A locking clamp needs 100,000 fixed jaws a year, each carrying 2,000 N from a swivel pad back to a sheet-steel handle. From the main pivot (x rearward, y up), the pad's 5 mm rivet is at (−61.3, 11.9), the load points up and leans 4.5° forward, and the handle's cheeks, 6.4 mm apart inside, cover the root from x −15 to 3.5 up to y 11 and are dimpled inward at (−10.6, 6.1), 4.5 mm wide and 0.8 mm deep. The moving jaw's hub sweeps 6 mm around the datum and its shut edge runs from (−3.7, 4.7) to (−13.6, −3.6); sheet must reach 30 mm in from the pad centre with a 20 mm flange standing on it, and the pad, whose foot is 21.5 mm long with its back 8.3 mm below the rivet, must tilt 21° inward but be stopped before 36°.

The arm has to go up and over the flange, so the load bends it hard: 2,000 N × 47 mm = 94 N·m just below the upper bend. There the section is 12.9 × 6 mm, about 570 MPa before the bend's curvature adds to it. That calls for 42CrMo4, drop forged to the C shape and hardened to 48 HRC, but only after it is welded to the handle: welding the hard jaw would soften it and could crack it at the root. The sides have 6° of draft from the middle plane, and the edges are rounded by 1 mm.

The root swells from 6 to 6.4 mm in two lands that lie against the cheeks. A pocket in each land takes the dimple, which fixes the jaw before it is welded. The root's lower edge is cut back along the moving jaw and clears it by about 1.3 mm.

At the tip, one corner meets the pad's foot at 28° inward, and another limits its outward tilt to 11°. The rivet hole is 5.2 mm, so the pad rocks freely.

CAD program (FreeCAD, mm):

```python
"""Fixed jaw."""

import math

import FreeCAD as App
import Part
from FreeCAD import Vector

SHEET = 2
JAW_T = 6
GAP = JAW_T + 0.4
RIVET = (5, 4, 6.8, 1.8, SHEET)
RUN_PLAY = 0.2
HOLE = RIVET[0] + RUN_PLAY
PADS = Vector(-60.5, 1.6, 0)
PAD_LEAN = 4.5
PAD_GAP = 0.1  # between the two pads' faces, with the clamp shut and empty
PAD_H = 10.3
PAD_ALONG = Vector(math.cos(math.radians(PAD_LEAN)), math.sin(math.radians(PAD_LEAN)), 0)
PAD_UP = Vector(-math.sin(math.radians(PAD_LEAN)), math.cos(math.radians(PAD_LEAN)), 0)
UPPER_PIVOT = PADS + PAD_UP * (PAD_H + PAD_GAP / 2)
DRAFT, JAW_EDGE = 6, 1
ROOT_X = 3.5
UPPER_TIP = [(*tuple(UPPER_PIVOT + PAD_ALONG * s - PAD_UP * h)[:2], r)
             for s, h, r in [(9.1, 2.8, 2.5), (7.4, 5.6, 1.5), (-6.8, 7.7, 1.5)]]
FIXED_JAW = [*UPPER_TIP, (-67, 20, 30), (-67.5, 39, 9), (-21.2, 50.1, 14), (-4, 27, 60), (5.1, 13, 1.5), (ROOT_X, 11.3, 1.5),
             (ROOT_X, 6.9, 1.5), (-3, 6.9, 6), (-13.9, -2.2, 1.5), (-15.5, 5, 4),  # root
             (-12.6, 10.6, 7), (-24.7, 36, 9), (-58.5, 28.5, 7.5), (-58, 18.5, 10)]
LAND = [(-11.7, 11, 1), (2, 11, 1), (2, 8.3, 1), (-3.5, 8.3, 6), (-12.7, 0.5, 0.5), (-13.8, 5.3, 3)]  # where the root fills the handle's pocket
DIMPLE, DIMPLE_D, DIMPLE_DEPTH, DIMPLE_DRAFT = (-10.6, 6.1), 4.5, 0.8, 20


def outline(corners, z, inset=0):
    """The closed line through the clockwise corners, each rounded to its radius, then moved in by the inset."""
    points = [Vector(x, y, z) for x, y, _ in corners]
    arcs = []
    for i, (_, _, radius) in enumerate(corners):
        corner = points[i]
        back = (points[i - 1] - corner).normalize()
        ahead = (points[(i + 1) % len(points)] - corner).normalize()
        half = back.getAngle(ahead) / 2
        reach = radius / math.tan(half)
        center = corner + (back + ahead).normalize() * (radius / math.sin(half))
        convex = back.cross(ahead).z > 0
        scale = (radius - inset if convex else radius + inset) / radius
        middle = center + (corner - center).normalize() * (radius * scale)
        arcs.append((center + (corner + back * reach - center) * scale,
                     middle,
                     center + (corner + ahead * reach - center) * scale))

    edges = []
    for i, (start, middle, end) in enumerate(arcs):
        following = arcs[(i + 1) % len(arcs)][0]
        edges.append(Part.Arc(start, middle, end).toShape())
        edges.append(Part.LineSegment(end, following).toShape())
    return Part.Wire(edges)


def drafted(corners, z, height, draft):
    """The outline raised from z, narrowing by the draft angle."""
    inset = height * math.tan(math.radians(draft))
    return Part.makeLoft([outline(corners, z), outline(corners, z + height, inset)], True, True)


def both_sides(shape):
    """The shape together with its mirror image in the middle plane."""
    return shape.fuse(shape.mirror(Vector(0, 0, 0), Vector(0, 0, 1)))


def dimples(width):
    """What the staking punches push in from both sides of this width."""
    tip_radius = DIMPLE_D / 2 - DIMPLE_DEPTH * math.tan(math.radians(DIMPLE_DRAFT))
    return both_sides(Part.makeCone(DIMPLE_D / 2, tip_radius, DIMPLE_DEPTH, Vector(*DIMPLE, -width / 2)))


def forging(corners):
    """A flat arm with draft from its middle plane and round edges."""
    half = drafted(corners, 0, JAW_T / 2, DRAFT)
    top = max(half.Faces, key=lambda face: face.CenterOfMass.z)
    return both_sides(half.makeFillet(JAW_EDGE, top.Edges))


# The root's lands lie against the cheeks, which are staked into its pockets.
lands = both_sides(drafted(LAND, -GAP / 2, JAW_EDGE, -DRAFT))

rivet_hole = Part.makeCylinder(HOLE / 2, 2 * GAP, UPPER_PIVOT - Vector(0, 0, GAP))

result = forging(FIXED_JAW).fuse(lands).cut(dimples(GAP)).cut(rivet_hole).removeSplitter()
Part.show(result)
```
